Each arm of a folding drone must swing up through 90° by itself, from hanging to level. Your spring does this, inside the arm's root. Measure from the hinge axis, with the arm level.

- Torque: arm weight, catch, friction and leads need 23 N mm at level. I want about a third more there, and no more than 80 N mm folded, so that the stops are not hammered.
- Room: a pocket of 4.2 mm radius and 7.3 mm width, round an arbor of 5.4 mm diameter.
- Fixed seat: an upright face on the body, 3.9 mm inward of the axis, reaching 10 mm below it.
- Moving seat: a roof in the arm, starting 3.9 mm from the axis on its upper side and running 10 mm outward, dipping 20°.

The arm may stay folded for months. Outdoors, dry. 800 a year.

Music wire stores the most in so small a pocket. I bend 0.8 mm wire into 7.1 turns of 7.2 mm mean diameter, with a 9.5 mm leg at each end to suit the two seats.

The model shows the spring unwound, as it is to be bent: with the fixed leg pointing straight down, the other rises outward at 52°. With the arm level that leg dips 20°, and the coil is wound by 72° to 7.3 turns of 7 mm. Bent to that wound shape it would give no torque at level, where 23 N mm are needed, and the arm would not open fully.

With the legs counted as 0.3 turn, the rate is 206,000 × 0.8⁴ / (64 × 7 × 7.6) = 24.8 N mm per radian. Winding it 72° before the arm goes in gives 31 N mm at level; the further 90° gives 70 N mm folded.

Folding winds the coil tighter, the good direction for a torsion spring. The stress is then 1.09 × 32 × 70 / (π × 0.8³) = 1,520 MPa, about two thirds of the wire's strength, which it can bear for months. Stress relief after bending helps it keep its set, and phosphate with oil protects it.

The coil is 6.6 mm long unwound and at most 7.0 mm folded, in the 7.3 mm pocket. Its bore shrinks from 6.4 mm unwound to 6.2 mm at level and about 6.0 mm when folded, still clear of the arbor.

The model, in CadQuery:

```python
"""Torsion spring, drawn unwound, which is the shape to bend.
z lies on the hinge axis, x points inward and y up. Folding the arm winds it tighter"""

import math

import cadquery as cq

WIRE = 0.8
COIL_R = 3.6  # 3.5 with the arm level
COIL_PITCH = 0.82
COIL_TURNS = 7
LEG = 9.5
LEG_DIP = 20  # of the moving leg, with the arm level
PRELOAD = 72  # the spring is wound by this before the arm goes in
COIL_ANGLE = 360 * COIL_TURNS + 90 + LEG_DIP - PRELOAD
COIL_L = COIL_PITCH * COIL_ANGLE / 360

coil = cq.Wire.makeHelix(COIL_PITCH, COIL_L, COIL_R).Edges()[0]
start, end = coil.startPoint(), coil.endPoint()
angle = math.radians(COIL_ANGLE)
first = cq.Edge.makeLine(start - cq.Vector(0, LEG, 0), start)
last = cq.Edge.makeLine(
    end, end + cq.Vector(-LEG * math.sin(angle), LEG * math.cos(angle), 0)
)
path = cq.Workplane(obj=cq.Wire.assembleEdges([first, coil, last]))

result = (
    cq.Workplane("ZX", origin=(COIL_R, -LEG, 0))
    .circle(WIRE / 2)
    .sweep(path, transition="transformed")
)
```
